A folding quadcopter arm needs an axle that also ties its fork together. Measure down from the top of the upper lug.

The upper lug has a 2.48 mm bore, 2.0 mm deep, flared to 2.74 at the top; the axle must stay put in it. The arm's hub turns below, from 2.1 to 6.6 mm down, with a 2.65 mm bore. The lower lug follows, from 6.7 to 8.3 mm, bored 2.7. An M1.6 x 3 pan-head screw from below closes the fork, and tightening it must not pinch the arm.

In a hard landing the arm tries to spread the lugs with about 85 N along the axle. Every gram counts in flight. We need 800,000 a year, for dry use.

The length settles the pinching. At 8.3 mm the shank ends level with the lower lug, so the screw seats on metal and the fork keeps its gap.

The shank is 2.5 mm, a light press in the upper lug and free in the arm. A 3.3 mm head, 0.5 mm high, takes the spreading load: 85 N on the 2.7 mm² of lug under it is 32 MPa. The end is tapered slightly, to find the bores.

With a plain shank, the pin would turn in the upper lug. The screw seats on the pin's own end, so all its tightening torque, about 100 N mm, reaches the press, which grips with only about 40 N mm when new. So the 1.8 mm under the head carry a straight knurl, rolled to 2.6 mm over the crests. Below the flare, its 36 teeth bite 0.06 mm into the lug over a length of 1.45 mm, 3.1 mm² in all. The torque presses on them with 79 N, or 25 MPa, and the lug's ABS yields at about 40. The knurl ends 0.2 mm short of the lug's underside, clear of the arm.

The hole is tapped M1.6 for 3.7 mm, which leaves 0.7 mm beyond the screw, and drilled on to 4.6 mm. Round the thread 2.9 mm² of metal remain, stressed to 29 MPa, so aluminium 5052-H32 is ample. It weighs about 0.1 g, a third of the same pin in steel.

At this number cold heading wastes almost nothing. The knurl is rolled on, and only the hole is cut afterwards.

CAD program (CadQuery, mm):

```python
"""Pivot pin."""

import math

import cadquery as cq

LUG_LOW = 14.9
PIN_SEAT = 23.2
PIN_HEAD_D = 3.3
PIN_HEAD_H = 0.5
PIN_D = 2.5
PIN_KNURL = 1.8  # the knurl under the head bites into the upper lug
KNURL_D = 2.6  # over the crests
KNURL_TEETH = 36
PIN_LENGTH = PIN_SEAT - LUG_LOW  # through both lugs, so that its screw seats on metal and cannot squeeze the fork
PIN_THREAD = 1.6
PIN_TAPPED = 3.7
PIN_DRILL = 1.25
PIN_DRILLED = 4.6


def polar(length, angle):
    return (length * math.cos(math.radians(angle)), length * math.sin(math.radians(angle)))


def turned(*profile):
    """A body of revolution about z, from (r, z) corners."""
    return cq.Workplane("XZ").polyline(profile).close().revolve(360, (0, 0), (0, 1))


PIN_PROFILE = [(0, -PIN_LENGTH), (PIN_D / 2 - 0.1, -PIN_LENGTH), (PIN_D / 2, 0.3 - PIN_LENGTH), (PIN_D / 2, -PIN_KNURL), (PIN_D / 2 - 0.1, -PIN_KNURL), (PIN_D / 2 - 0.1, 0), (PIN_HEAD_D / 2, 0), (PIN_HEAD_D / 2, PIN_HEAD_H - 0.2), (PIN_HEAD_D / 2 - 0.2, PIN_HEAD_H), (0, PIN_HEAD_H)]

# Straight knurl round the core: rolling sinks its roots as far as it lifts its crests
knurl = (
    cq.Workplane("XY", origin=(0, 0, -PIN_KNURL))
    .polyline([polar(KNURL_D / 2 if k % 2 else PIN_D - KNURL_D / 2, k * 180 / KNURL_TEETH) for k in range(2 * KNURL_TEETH)])
    .close()
    .extrude(PIN_KNURL)
)
bore = turned((0, 0), (PIN_THREAD / 2, 0), (PIN_THREAD / 2, PIN_TAPPED), (PIN_DRILL / 2, PIN_TAPPED), (PIN_DRILL / 2, PIN_DRILLED), (0, PIN_DRILLED + 0.3 * PIN_DRILL))

result = turned(*PIN_PROFILE).union(knurl).cut(bore.translate((0, 0, -PIN_LENGTH)))
```
